A motor controller lies over a slot in a drone's arm tube, and its leads come up through that slot. Something must guard them from the cut edge and carry the controller's socket. Heights are from the tube's axis, toward the controller.

- Tube: 40 mm outside, 1.2 mm wall. Slot with round ends, 58 × 26 mm.
- A tray lies at 23 to 25 mm, with an opening of 64.6 × 32.6 mm, also round-ended. It is fitted first, so the piece goes in through it.
- The controller's underside is at 25 mm. A foam ring, 3 mm thick when free, seals below it.
- Socket: 30 × 21.6 mm, hanging from 23 mm down to -14 mm, held by this piece.
- Load: plugging in by hand.
- Rain and wash; every second one works upside down. 640 a year.

The underside has to fit a round tube and the top a flat ring, with a liner hanging through the slot. I print it in PA12: it insulates, and the curved seat costs nothing extra.

The outside is 64 × 32 mm with round ends, so it drops through the tray's opening with 0.3 mm all round. Its underside is hollowed to 40.2 mm and lies on the tube, where it is bonded. That spreads the push of plugging in and closes the slot to rain either way up.

The top is flat at 23 mm. The controller stands 2 mm above it, so the 3 mm foam is squeezed by a third.

Inside the slot a collar of 57.4 × 25.4 mm reaches down to 14 mm and covers the cut edge, all but the lowest 0.4 mm at the sides. Its opening is 54 × 22 mm: the 21.6 mm socket fits across it with 0.2 mm each side for adhesive, and the leads have room at both ends.

The model, in build123d:

```python
"""Cable saddle. Goes in through the tray, lines the tube's slot, and holds the controller's socket and gasket."""

from build123d import *

TUBE_D = 40
PAD_Z = 23
SLOT_L = 58
SLOT_W = 26
SADDLE_WALL, SADDLE_LIP, SADDLE_Z, SADDLE_PLAY = 2, 3, 14, 0.6
UP = (Align.CENTER, Align.CENTER, Align.MIN)


def bore(d, start, along, depth):
    with Locations(Plane(start, z_dir=along)):
        Cylinder(d / 2, depth, align=UP, mode=Mode.SUBTRACT)


def slot(wider):
    """Length and width of the cable slot, made so much wider all round."""
    return SLOT_L + 2 * wider, SLOT_W + 2 * wider


with BuildPart() as saddle:
    with BuildSketch(Plane.XY.offset(SADDLE_Z)):
        SlotOverall(*slot(SADDLE_LIP))
    extrude(amount=PAD_Z - SADDLE_Z)
    bore(TUBE_D + 0.2, (-SLOT_L, 0, 0), (1, 0, 0), 2 * SLOT_L)
    with BuildSketch(Plane.XY.offset(SADDLE_Z)):
        SlotOverall(*slot(-SADDLE_PLAY / 2))
    extrude(amount=PAD_Z - SADDLE_Z)
    with BuildSketch():
        SlotOverall(*slot(-SADDLE_WALL))
    extrude(amount=PAD_Z, mode=Mode.SUBTRACT)

result = saddle.part
```
